The owner of a robot vacuum must be able to change its battery with a household screwdriver, and this is the door over the battery in the underside. Coordinates are from the robot's centre on the floor, y to the rear.

The belly lies at z = 9 and nothing may stand below it. The battery bay is 71 mm wide, from y = -79.9 to -30.5. The 155 g pack rests on the door's inner face at z = 11.4; allow ten times its weight for hard landings. Posts for 2.6 mm thread-forming screws stand at x = ±31, y = -89.5. The door's opening in the chassis is 88.4 mm wide and ends at y = -28.4; a 5 mm notch in its +x edge, at y = -71, takes a screwdriver's tip to pry the door out. Behind the opening the chassis floor is 2.4 mm thick. Pockets for tabs lie above door and floor at x = ±39.5, 6.4 mm wide, from y = -34.7 to -25.7 and up to z = 14. A caster swivels in a 37 mm well centred at y = -100. Dust and scuffs are normal. Quantity: 20,000 yearly.

Two tabs at the rear and two screws at the front hold the door, so it swings open with few loose parts. It is a flat ABS moulding, 2.4 mm thick, which fills the space from belly to pack exactly. 15 N in the middle of a 60 mm span, 88 mm wide, gives under 3 MPa.

The tabs are 5.6 mm wide and reach 2.3 mm past the door's edge; less the gap of 0.3 mm, they hook 2 mm over the chassis floor, with 0.1 mm of play. They stand on the inner face, so the outside stays flush. At the front, two rounded ears reach forward to the posts, one on each side of the caster. Between them the edge is cut to a 39.4 mm circle, which leaves 1.2 mm beyond the caster's well. The screw heads are countersunk, so they can't scratch the floor or catch on a sill.

The part in FreeCAD (millimetres):

```python
"""Battery door."""

from math import cos, tan

import FreeCAD as App
import Part
from FreeCAD import Vector

WALL = 2.4
SIDES = (1, -1)  # left, right
BELLY = 9
FLOOR = BELLY + WALL
DOOR_SCREWS = [(s * 31, -89.5) for s in SIDES]
DOOR_W = 88
DOOR_REAR = -28.7
DOOR_TAB_X = 39.5
DOOR_HALF = [(DOOR_W / 2, DOOR_REAR, 2.5), (DOOR_W / 2, -84.5, 2.5), (37, -84.5), (37, -96, 5), (23.5, -96, 5), (17, -84.5)]
CASTER_Y = -100
CASTER_WELL_D = 37


def outline(points, z):
    """A face at height z through corners (x, y) or (x, y, radius)."""
    p = [Vector(q[0], q[1], z) for q in points]
    arcs = []
    for k, here in enumerate(p):
        r = points[k][2] if len(points[k]) > 2 else 0
        a = (here - p[k - 1]).normalize()
        b = (p[(k + 1) % len(p)] - here).normalize()
        turn = a.getAngle(b)
        reach = r * tan(turn / 2)
        middle = here + (b - a).normalize() * (r * (1 / cos(turn / 2) - 1))
        arcs.append((here - a * reach, middle, here + b * reach))
    edges = []
    for arc, following in zip(arcs, arcs[1:] + arcs[:1]):
        if (arc[2] - arc[0]).Length > 1e-6:
            edges.append(Part.Arc(*arc).toShape())
        if (following[0] - arc[2]).Length > 1e-6:
            edges.append(Part.LineSegment(arc[2], following[0]).toShape())
    return Part.Face(Part.Wire(edges))


def whole(half):
    """The symmetric outline of which half is the +x side."""
    return half + [(-p[0], *p[1:]) for p in reversed(half)]


def across(points, x0, x1):
    """A side profile (y, z) drawn straight from x0 to x1."""
    corners = [Vector(x0, y, z) for y, z in points]
    return Part.Face(Part.makePolygon(corners + corners[:1])).extrude(Vector(x1 - x0, 0, 0))


def countersink(at, z, d):
    """Room for a countersunk screw of size d whose head lies at z, with its shank upward."""
    head = 1.9 * d + 0.1
    shank = d / 2 + 0.15
    x, y = at
    recess = Part.makeCylinder(head / 2, 1.1, Vector(x, y, z - 1))
    taper = Part.makeCone(head / 2, shank, 0.45 * d - 0.1, Vector(x, y, z + 0.1))
    hole = Part.makeCylinder(shank, 3.2 - 0.45 * d, Vector(x, y, z + 0.45 * d))
    return recess.multiFuse([taper, hole])


door = outline(whole(DOOR_HALF), BELLY).extrude(Vector(0, 0, WALL))

tab = [(DOOR_REAR - 2.2, FLOOR), (DOOR_REAR, FLOOR), (DOOR_REAR, FLOOR + 0.1), (DOOR_REAR + 2.3, FLOOR + 0.1), (DOOR_REAR + 2.3, FLOOR + 1.1), (DOOR_REAR - 1.8, FLOOR + 1.6)]
tabs = [across(tab, s * DOOR_TAB_X - 2.8, s * DOOR_TAB_X + 2.8) for s in SIDES]
door = door.multiFuse(tabs).removeSplitter()

door = door.cut(Part.makeCylinder((CASTER_WELL_D + 2.4) / 2, 10, Vector(0, CASTER_Y, 5)))
for p in DOOR_SCREWS:
    door = door.cut(countersink(p, BELLY, 2.6))

result = door.removeSplitter()
Part.show(result)
```
